Encloses the gears of a small gear motor and carries it on a machine wall. 5,000 a year. Origin: bolt-circle centre on the wall face; z runs to the motor.
- Wall: four M6 on a 99 circle at 45°; 30 pilot bore at (0, -5).
- Output: 10 shaft and 22 × 6 ball bearing at (0, -5), z 1 to 7; 364 N.
- Axles, 5 mm, ending at z 11.3: (8.30, 13.64), gears from z 18.3, 450 N; (-11.24, 12.08), gears from z 22.8.
- Shaft bridge seated at z 30.2: 5 mm pins at (±14.05, -20.61), M5 screws at (±20.54, -9.37).
- Motor: 64.85 register with O-ring, z 50.3 to 54.8; four M4 × 50 screws on a 56 circle, turned 6°.
- Gears sweep a 62 circle.
- Holds grease; splashed outside; 5.6 Nm reaction.

Many seats at different heights, 5,000 times a year, call for a die casting with only the seats machined. Zinc allows little draft, 0.55° on the barrel. The wall runs from 4.2 mm at the flange to 2.8 at the register.

Each axle, pin and M5 screw gets its own cored post, tied by 3 mm webs to the bearing's hub and the wall. The cores keep the posts from becoming thick lumps. Milling takes 0.3 mm of stock off the wall face, boss, bearing seat, post tops and register.

The axle holes are 5.03, an easy fit, since the axles also locate the housing on the motor. The register is 65, so it only guides. Both have 30° lead-ins.

The M4 heads sit on seats 8 mm deep, so with a 1 mm sealing washer they stay 3 mm below the wall face. Twelve ribs give the barrel more surface to shed heat.

CAD program (CadQuery, mm):

```python
"""Gear housing."""

from math import acos, atan2, cos, degrees, hypot, radians, sin, tan
import cadquery as cq

STOCK = 0.3  # on cast faces that are machined
HOUSING_L, BARREL_D, FLANGE_T = 54.8, 71.5, 4
FLANGE_PCD, FLANGE_HOLE, EAR_R, EAR_ANGLE = 99, 7, 6.5, 26
RIBS, RIB_T, RIB_TIP = 12, 2.2, 41.3
EJECTOR_PCD, EJECTOR_D = 82, 5.5
BOSS_D, BOSS_H, OFFSET = 30, 2, 5  # the centring boss and the output lie below the motor's axis
ROOM_D, REGISTER_D, REGISTER_L, LEAD_IN = 63, 65, 4.5, 1  # 30 degree lead-ins for the O-ring and the pins
HUB_D, HUB_TOP, OUTPUT_BEARING, RELIEF_D, SHAFT_HOLE = 27, 8, 1, 19, 11
POST_D, POST_A, POST_B, WEB_T = 9, 18.3, 22.8, 3
SCREW_PCD = 56
SCREW_TURN = 6
SCREW_SEAT = 8
SCREW_BOSS = 11
STAGES = [(0.5, 12, 48, 20), (0.7, 16, 40, 0), (0.8, 14, 35, 0), (0.8, 15, 36, 0)]  # module, pinion, wheel, helix
WHEEL_W = (6, 4.5, 6, 10)
AXLE_D, AXLE_L, AXLE_DEPTH, AXLE_B_R = 5, 45, 6, 16.5  # 5 m6 is 5.004 to 5.012
AXLE_CORE = 3.5
AXLE_DRILL = 4.8
AXLE_SEAT = 4.98
AXLE_FIT = 5.03
REAM_ROOM = 0.7
WASHER_T = 0.5
GEAR_PLAY = 0.3
WHEEL_HUB_L = 6
END_PLAY = 0.2
BRIDGE_R = 21
SCREW_DIP = 12
PIN_DIP = 48
BRIDGE_POST = 10
BRIDGE_TAP = 10.6
BRIDGE_DRILL = 12
MOTOR_D = 83
SEAT_D = 22.02
FRONT_AT = HOUSING_L - REGISTER_L
THIRD_AT = POST_A + WASHER_T + GEAR_PLAY
AXLE_AT = FRONT_AT + AXLE_DEPTH - AXLE_L
POST_FLOOR = AXLE_AT - 0.5
WHEEL_L = WHEEL_HUB_L + WHEEL_W[3]
WHEEL_AT = THIRD_AT + 0.4 - WHEEL_HUB_L
BRIDGE_AT = WHEEL_AT + WHEEL_L + WASHER_T + END_PLAY
PIN_AT = BRIDGE_AT - AXLE_DEPTH


def polar(r, angle, about=(0, 0)):
    return about[0] + r * cos(radians(angle)), about[1] + r * sin(radians(angle))


def four(circle, start=0):
    return [polar(circle / 2, start + 90 * k) for k in range(4)]


def heading(a, b):
    return degrees(atan2(b[1] - a[1], b[0] - a[0]))


def corner(a, b, c):
    """The angle between a triangle's sides a and b."""
    return degrees(acos((a * a + b * b - c * c) / (2 * a * b)))


CENTRES = [m * (z1 + z2) / 2 / cos(radians(helix)) for m, z1, z2, helix in STAGES]
MOTOR, OUTPUT = (0, 0), (0, -OFFSET)
AXLE_A = polar(CENTRES[0], corner(CENTRES[0], OFFSET, CENTRES[3]) - 90)
AXLE_B = polar(AXLE_B_R, heading(MOTOR, AXLE_A) + corner(CENTRES[0], AXLE_B_R, CENTRES[1]))
BRIDGE_SCREWS, BRIDGE_PINS = ([polar(BRIDGE_R, a, OUTPUT) for a in (-dip, 180 + dip)] for dip in (SCREW_DIP, PIN_DIP))
AXLE_POSTS = [(AXLE_A, POST_D, POST_A, POST_FLOOR), (AXLE_B, POST_D, POST_B, POST_FLOOR)]  # place, diameter, top, the hole's floor
PIN_POSTS = [(at, POST_D, BRIDGE_AT, PIN_AT) for at in BRIDGE_PINS]
SCREW_POSTS = [(at, BRIDGE_POST, BRIDGE_AT, BRIDGE_AT - BRIDGE_TAP) for at in BRIDGE_SCREWS]
POSTS = AXLE_POSTS + PIN_POSTS + SCREW_POSTS
SCREWS = four(SCREW_PCD, SCREW_TURN)


def turned(profile, at=(0, 0)):
    """Revolves (radius, z) points about z."""
    return cq.Workplane("XZ").polyline(profile).close().revolve(360, (0, 0, 0), (0, 1, 0)).translate((*at, 0))


def peg(d, start, end, draft=0, at=(0, 0)):
    """A round boss or hole: d across at its end, and wider toward its start by the draft."""
    wide = d / 2 + abs(end - start) * tan(radians(draft))
    return turned([(0, start), (wide, start), (d / 2, end), (0, end)], at)


def point_l(d, point=140):
    return d / 2 / tan(radians(point / 2))


def drilled(d, start, end, at=(0, 0)):
    """A blind hole, drilled downward, that ends in the drill's point."""
    return turned([(0, start), (d / 2, start), (d / 2, end), (0, end - point_l(d))], at)


def roots(body, z, inside, outside):
    """The edges of the floor at z that lie between two radii."""
    floors = body.faces("|Z").filter(lambda f: abs(f.Center().z - z) < 0.01)
    return floors.edges().filter(lambda e: inside < hypot(e.positionAt(0.5).x, e.positionAt(0.5).y) < outside)


def gear_housing_casting():
    apex = FLANGE_PCD / 2 + EAR_R / sin(radians(EAR_ANGLE))
    flange = cq.Sketch().circle(MOTOR_D / 2)
    for a in (45, 135, 225, 315):
        tip = polar(apex, a)
        flange = flange.polygon([tip, polar(35, a + 180 - EAR_ANGLE, tip), polar(35, a + 180 + EAR_ANGLE, tip), tip])
    flange = (
        flange.clean()
        .vertices().filter(lambda v: v.Center().Length > apex - 1).fillet(EAR_R).reset()
        .vertices().filter(lambda v: v.Center().Length < MOTOR_D / 2 + 0.1 and abs(v.Center().y) > 0.1).fillet(3).reset()
    )
    casting = cq.Workplane("XY", origin=(0, 0, -STOCK)).placeSketch(flange).extrude(FLANGE_T + STOCK, taper=1)

    barrel = cq.Sketch().circle(BARREL_D / 2)
    for k in range(RIBS // 2):  # each bar makes two opposite ribs
        barrel = barrel.rect(2 * RIB_TIP, RIB_T, 360 / RIBS * k).clean()
    barrel = (
        barrel.vertices()
        .filter(lambda v: v.Center().Length < RIB_TIP - 1 and abs(v.Center().y) > 0.1)
        .fillet(0.5)
        .reset()
    )
    casting = casting.union(
        cq.Workplane("XY", origin=(0, 0, FLANGE_T)).placeSketch(barrel).extrude(HOUSING_L + STOCK - FLANGE_T, taper=0.55)
    )
    casting = roots(casting, FLANGE_T, BARREL_D / 2 - 1, BARREL_D / 2 + 1).fillet(0.5)

    mouth = REGISTER_D / 2 - STOCK
    room = turned([(0, FLANGE_T), (ROOM_D / 2, FLANGE_T), (mouth, HOUSING_L + STOCK), (0, HOUSING_L + STOCK)])
    casting = casting.cut(room.edges("<Z").fillet(1))
    casting = casting.union(peg(BOSS_D + 2 * STOCK, 0, -BOSS_H, 3, OUTPUT))

    # the bearing's hub, and cored posts for the axles and the bridge, each tied to hub and wall
    casting = casting.union(peg(HUB_D, FLANGE_T, HUB_TOP, 1.5, OUTPUT))
    for at, d, top, _ in POSTS:
        casting = casting.union(peg(d, FLANGE_T, top + STOCK, 1, at))
    casting = roots(casting, FLANGE_T, 0, ROOM_D / 2 - 1.2).fillet(0.5)
    within = peg(REGISTER_D + 2, FLANGE_T, HOUSING_L)
    for at, _, top, floor in POSTS:
        outward = cq.Plane(origin=(*at, FLANGE_T), xDir=(*polar(1, heading(OUTPUT, at)), 0), normal=(0, 0, 1))
        for length, side, high in ((BRIDGE_R - HUB_D / 2 + 1, -1, HUB_TOP - 0.5), (BRIDGE_R, 1, top - 2)):
            web = cq.Workplane(outward).moveTo(side * length / 2, 0).rect(length, WEB_T).extrude(high - FLANGE_T, taper=1)
            casting = casting.union(web.intersect(within))
        casting = casting.cut(peg(AXLE_CORE, top + STOCK, floor + 0.5, 1.5, at))
        casting = casting.cut(peg(AXLE_D, -STOCK, floor - 5, 1.5, at))

    seat, floor, relief = SEAT_D / 2 - STOCK, OUTPUT_BEARING + STOCK, OUTPUT_BEARING - 0.6
    casting = casting.cut(turned([(0, relief), (RELIEF_D / 2, relief), (RELIEF_D / 2 + 0.1, floor), (seat - 0.2, floor),
                                  (seat, HUB_TOP - 0.8), (seat + 0.7, HUB_TOP), (0, HUB_TOP)], OUTPUT))
    casting = casting.cut(peg(SHAFT_HOLE, -BOSS_H, relief, 3, OUTPUT))
    for at in SCREWS:
        casting = casting.union(peg(13, FLANGE_T, SCREW_BOSS, 3, at))
        casting = casting.cut(peg(8.4, -STOCK, SCREW_SEAT, 3, at))
        casting = casting.cut(peg(4.5, SCREW_SEAT, SCREW_BOSS, 3, at))
    for at in four(FLANGE_PCD, 45):
        casting = casting.cut(peg(FLANGE_HOLE, FLANGE_T, -STOCK, 2, at))
    for at in four(EJECTOR_PCD, 45):
        casting = casting.cut(peg(EJECTOR_D, FLANGE_T, FLANGE_T - 0.2, 10, at))
    return casting


def lead_in(d, top, at=MOTOR):
    return peg(d, top, top - LEAD_IN, 30, at)


housing = (
    gear_housing_casting()
    .cut(turned([(BOSS_D / 2, 0), (MOTOR_D, 0), (MOTOR_D, -5), (BOSS_D / 2, -5)], OUTPUT))
    .cut(peg(2 * MOTOR_D, HOUSING_L, HOUSING_L + 1))
    .cut(peg(REGISTER_D, HOUSING_L, FRONT_AT - 0.3))
    .cut(lead_in(REGISTER_D, HOUSING_L))
    .cut(peg(SEAT_D, HUB_TOP, OUTPUT_BEARING, at=OUTPUT))
)
for at, d, top, _ in POSTS:
    housing = housing.cut(peg(d + 2, top, top + 1, at=at))
for posts, d in ((AXLE_POSTS, AXLE_FIT), (PIN_POSTS, AXLE_SEAT)):
    for at, _, top, floor in posts:
        housing = housing.cut(peg(d, top, floor, at=at))
        housing = housing.cut(drilled(AXLE_DRILL, top, floor - REAM_ROOM, at))
        housing = housing.cut(lead_in(d, top, at))
for at, _, top, floor in SCREW_POSTS:
    housing = housing.cut(peg(5, top, floor, at=at))  # M5
    housing = housing.cut(drilled(4.2, top, top - BRIDGE_DRILL, at))

result = housing
```
